- Closes the rod end of a 16 mm bore air cylinder and seals round the moving rod.
- Datum: outer face, depths measured inward.
- Seat in the body: 18 mm diameter to 0.8 mm depth, then a cone of 30° a side to 17 mm. An 18 mm circlip holds the datum face.
- An air hole in the seat wall begins at 7.5 mm depth and must stay open.
- Rod: 7.97 mm, guided elsewhere within 0.03 mm a side; the cover must not touch it.
- Bought seals: O-ring 14.5 × 1.5 toward the body; U-cup 8 × 11 × 2.4 toward the rod, pressure from inside.
- A 14 mm rubber cushion stops against the inner face at 5.5 mm depth.
- Largest outward load: 302 N, at 15 bar with the piston at its stop.
- Rod speed up to 500 mm/s; 5,000 a year.

Two seals must share 5.5 mm of depth, so their grooves lie one round the other. The O-ring groove has a 14.6 mm root and the U-cup groove is 11 mm across, which leaves a 1.8 mm wall between them. The U-cup has 1.2 mm of metal outside it and 1.5 mm inside.

The O-ring's 1.5 mm cord fills a 1.2 mm gap to the 17 mm seat, a 20% squeeze. The U-cup groove is 2.8 mm wide for the 2.4 mm seal, whose lips face the chamber.

The bore is 8.2 mm. That leaves 0.115 mm a side to the rod. The guides let the rod move 0.03 mm a side and the 16.9 mm spigot can shift 0.05 mm a side in its 17 mm seat, 0.08 mm together. An 8.1 mm bore would leave 0.065 mm, which is 0.015 mm too small, and the cover could touch the rod. At 8.2 mm there is 0.035 mm to spare, and the cover carries no side load.

A 17.8 mm flange and a matching cone stop the cover in its seat, and pressure holds it against the circlip. It is turned from 6061-T6 bar with the grooves and bore cut in one chucking, then hard anodised.

The part in OpenSCAD (millimetres):

```openscad
// Rod cover.

$fn = 96;

EDGE = 0.3;                 // usual chamfer
LEAD_IN = 30;               // flange's cone, degrees a side, as in the seat
SEAT_D = 18;
STEP_D = 17;
COVER_PLAY = 0.1;
FLANGE_D = SEAT_D - 0.2;
FLANGE_T = 0.8;
ROD_COVER_H = 5.5;
ORING_ROOT = 14.6;
ORING_GROOVE = 2;
ORING_AT = 2.2;
CUP_D = 11;
CUP_GROOVE = 2.8;
CUP_AT = 1.2;
COVER_BORE = 8.2;           // clears the piston rod, guided elsewhere, with the spigot's shift
eps = 0.01;

// The length of a lead-in between two diameters.
function lead(wide, narrow) = (wide - narrow) / 2 / tan(LEAD_IN);

// A solid of revolution about z from [diameter, z] corners.
module turned(profile) {
    rotate_extrude()
        polygon([for (p = profile) [p[0] / 2, p[1]]]);
}

module groove(root, outside, start, width) {
    turned([[root, start], [outside, start], [outside, start + width], [root, start + width]]);
}

// Coned flange, spigot and O-ring groove; z = 0 is the outer face.
module cover_blank(height) {
    spigot = STEP_D - COVER_PLAY;
    difference() {
        turned([[0, 0], [FLANGE_D, 0], [FLANGE_D, FLANGE_T],
                [spigot, FLANGE_T + lead(FLANGE_D, spigot)],
                [spigot, height - EDGE], [spigot - 2 * EDGE, height], [0, height]]);
        groove(ORING_ROOT, STEP_D, ORING_AT, ORING_GROOVE);
    }
}

difference() {
    cover_blank(ROD_COVER_H);
    translate([0, 0, -eps])
        cylinder(d = COVER_BORE, h = ROD_COVER_H + 2 * eps);
    translate([0, 0, ROD_COVER_H - EDGE])
        cylinder(r1 = COVER_BORE / 2, r2 = COVER_BORE / 2 + EDGE + eps, h = EDGE + eps);
    translate([0, 0, CUP_AT])
        cylinder(d = CUP_D, h = CUP_GROOVE);
}
```
